A pipette's volume is set by a nut that climbs the dial's spindle and stops the plunger on its way up. One turn is 300 µl. Heights in mm from its stop face at 5 ml:

- Spindle: M6 × 0.75, threaded from 2 to 20.
- Travel: 11.56 down, 0.31 up.
- Plunger: 3 rod, head 6 across and 1.5 thick, pushing up with 4 to 6 N.
- Guide ring, which stops the nut turning: bore 8.5, with a slot across it 12.3 long and 2.12 wide, from −14 to 1.
- Sleeve turning with the spindle: heights 1.4 to 17.2, inner radius at least 5.45. It has two dogs, 30° wide, inward to radius 4.25, at 1.4 to 3.39 and 16.36 to 17.2. At 5 ml both stand over the same end of the slot. They must end the travel without jamming the thread, at up to 100 N·mm.

Autoclaved at 121 °C; 20,000 a year.

If the nut ran against a plain shoulder it would screw tight. It therefore has a dog near its top, 2 mm high and 30° wide, reaching radius 5.3 mm. At each end of travel it meets the sleeve's dog flank on flank, overlapping by 0.45 mm. One turn earlier it is 0.75 mm away and reaches the sleeve's dog with 0.3 mm to spare. The two take 60° to pass, in which the nut moves another 0.125 mm toward the end, so the least gap is 0.175 mm. At 100 N·mm the flanks see 21 N on 0.47 mm², or 44 MPa, which glass-filled PPS carries. PPS also keeps its size through steam, and the thread is formed in the mould.

The body is 8.2 mm across and reaches 16.5 mm above the stop face. At the bottom of its travel 2.9 mm of thread, almost four turns, is still engaged.

Two keys, 12 mm over and 2 mm wide, run in the slot; their play is worth about 0.5 µl each way. They sit on a skirt round the plunger's head, because higher up they would strike the sleeve. The stop face is a 1.3 mm floor with a 3.5 mm hole for the rod.

The part in build123d (millimetres):

```python
"""Stop nut. The upper stop, with two keys for the guide ring and a dog for the sleeve."""

from build123d import *

UP = (Align.CENTER, Align.CENTER, Align.MIN)
SPINDLE_THREAD = 6
DOG_ANGLE = 15
DOG_L = 2
NUT_L = 16.5
NUT_R = 4.1
NUT_FLOOR = 1.3
NUT_SKIRT = 2.2
NUT_KEY = 2
NUT_KEY_R = 6
STOP_R = 6.6


def outline(plane, *points):
    """A closed sketch through (u, v) or (u, v, corner radius)."""
    with BuildSketch(plane) as sketch:
        Polygon(*[p[:2] for p in points], align=None)
        for u, v, radius in (p for p in points if len(p) == 3):
            fillet(sketch.vertices().sort_by_distance((u, v, 0))[0], radius)
    return sketch.sketch


def profile(*points):
    """The half section (r, z) of a round piece."""
    return outline(Plane.XZ, *points)


def dog(inner, outer, low, high, toward):
    with BuildPart() as block:
        revolve(profile((inner, low), (outer, low), (outer, high), (inner, high)), revolution_arc=2 * DOG_ANGLE)
    return block.part.rotate(Axis.Z, toward - DOG_ANGLE)


thread = SPINDLE_THREAD / 2
with BuildPart() as nut:
    with Locations((0, 0, -NUT_SKIRT)):
        Cylinder(NUT_R, NUT_SKIRT + NUT_L, align=UP)
        Box(2 * NUT_KEY_R, NUT_KEY, 2.5, align=UP)
    add(dog(thread, STOP_R - 1.3, NUT_L - DOG_L, NUT_L, 0))
    revolve(profile((0, -NUT_SKIRT), (3.25, -NUT_SKIRT), (3.2, 0), (1.75, 0), (1.75, NUT_FLOOR), (thread, NUT_FLOOR),
                    (thread, NUT_L), (0, NUT_L)), mode=Mode.SUBTRACT)

result = nut.part
```
